This carriage moves a dough board from side to side under a knife. It joins four linear bushes, a drive nut and the board's post. Wet dough and flour fall on it.

Origin: midway between the bush blocks, on their top faces; x is the travel, y points to the rear.

- Blocks: centres x ±30, y ±48; each has M5 threads at ±17 in x and ±18 in y.
- Post foot: 76 x 48 mm, centred at x 16, y 0, with 5.5 mm holes at ±30 and ±15. Water drains through its 10 mm centre hole.
- Nut: axis along x at y 99, z −25; 36 mm flange, four M4 threads on a 28 mm circle, 12 mm screw.
- Two switch levers at y 138 to 142, z 0 to 5, are pressed by edges at x ±10.
- Limits: wall at y 145, floor at z −53. At the −x end of the travel a bracket's foot, its top at z −48, comes under the nut; a bolt head on it, 9.5 mm across at y 121, reaches z −45.25.
- Loads: 100 N downward at y −79; 5.6 N m from the knife, which tips the post forward; 180 N from the nut, 360 N at stall.
- 800 a year.

Everything meets at one level except the nut, which sits 25 mm lower and off to the rear. So the part is a flat plate with one tab bent down, cut by laser from 5 mm 304, which stands the wet dough.

The bend lies 8 mm outside the main plate, joined to it by a strip, so bending doesn't disturb the face on which the blocks sit. The 36 mm wide tab sees 180 x 25 / 150 mm³ = 30 MPa at its root, and twice that at stall. The load ahead of the post and the knife bend the plate by at most 7.9 + 5.6 = 13.5 N m, about 33 MPa across its 98 mm net width.

The sixteen block holes are 5.5 mm, so the blocks can settle on their rods before they are tightened. The post's four holes are tapped M5 in the plate. A 10 mm hole carries on the post's drain. A 20 mm wide finger runs back to y 143 and works both switches with its two edges.

One limit is missed. The tab reaches y 117 and z −45, and the bolt head begins at y 121 − 4.75 = 116.25. So near the −x end the tab's lower rear corner passes over the head with 45.25 − 45 = 0.25 mm to spare, less than the ±0.5 mm or so that a bend in 5 mm sheet holds, and it can strike. That corner must be cut off, 5 x 5 mm at 45°: it then clears the head by 3 mm, and the nut's flange still lies wholly on the tab.

CAD program (CadQuery, mm):

```python
"""Sled."""

import cadquery as cq

PLATE = 5  # brackets and carriages
TRAY_Y, POST_X, SLED_X = 79, 90, 74
GUIDE_Z = 38
GUIDE_SPAN = 96
TRAVERSE_SCREW_Y, TRAVERSE_SCREW_Z = 178, 32  # the drive screw's axis
BLOCK_16 = (16, 19, 50, 44, 38.5, 32.5, 36, 34, 5)  # shaft, its height, width, length, overall height, wings, screws across and along, thread
SLED_BLOCKS, SLED_L, SLED_W, SLED_TAB_W, SLED_TAB_Y = 60, 104, 146, 36, TRAVERSE_SCREW_Y - TRAY_Y
SLED_Z = GUIDE_Z + BLOCK_16[1]
NUT_12 = (12, 20, 36, 28, 25)
STRIKER_W, STRIKER_Y = 20, 222
POST_SCREWS = [(x, y) for x in (-30, 30) for y in (-15, 15)]
CLEAR = {3: 3.4, 4: 4.5, 5: 5.5, 6: 6.6, 8: 9}  # ISO 273, medium


def both(size):
    return -size / 2, size / 2


def block_holes(sizes):
    return [(across, along) for across in both(sizes[6]) for along in both(sizes[7])]


def sled_screws():
    return [(x + along, y + across) for x in both(SLED_BLOCKS) for y in both(GUIDE_SPAN) for across, along in block_holes(BLOCK_16)]


half, drop, post = SLED_L / 2, SLED_Z - TRAVERSE_SCREW_Z, POST_X - SLED_X
tab = [SLED_TAB_Y + y for y in both(SLED_TAB_W)]

plate = (
    cq.Workplane("XY")
    .box(SLED_L + 4, SLED_W, PLATE, centered=(True, True, False))
    .edges("|Z")
    .fillet(5)
)
arm = cq.Workplane("XY", origin=(3 * PLATE - half, 0, 0)).box(half - 3 * PLATE, tab[1], PLATE, centered=False)
striker = cq.Workplane("XY").box(STRIKER_W, STRIKER_Y - TRAY_Y, PLATE, centered=(True, False, False))
bent_tab = (
    cq.Workplane("XZ", origin=(0, tab[1], 0))
    .moveTo(0, 0)
    .lineTo(0, PLATE)
    .lineTo(2 * PLATE - half, PLATE)
    .tangentArcPoint((-half, -PLATE), relative=False)
    .lineTo(-half, -drop - 20)
    .lineTo(PLATE - half, -drop - 20)
    .lineTo(PLATE - half, -PLATE)
    .tangentArcPoint((2 * PLATE - half, 0), relative=False)
    .close()
    .extrude(SLED_TAB_W)
)

screw_holes = cq.Workplane("XY").pushPoints(sled_screws()).circle(CLEAR[5] / 2).extrude(PLATE)
post_holes = cq.Workplane("XY", origin=(post, 0, 0)).pushPoints(POST_SCREWS).circle(5 / 2).extrude(PLATE)
drain = cq.Workplane("XY", origin=(post, 0, 0)).circle(10 / 2).extrude(PLATE)  # drains the post
nut_bore = cq.Workplane("YZ", origin=(-half, SLED_TAB_Y, -drop)).circle(14 / 2).extrude(PLATE)
nut_screws = (
    cq.Workplane("YZ", origin=(-half, SLED_TAB_Y, -drop))
    .polarArray(NUT_12[3] / 2, 45, 360, 4)
    .circle(CLEAR[4] / 2)
    .extrude(PLATE)
)

result = (
    plate.union(arm)
    .union(striker)
    .union(bent_tab)
    .cut(screw_holes)
    .cut(post_holes)
    .cut(drain)
    .cut(nut_bore)
    .cut(nut_screws)
)
```
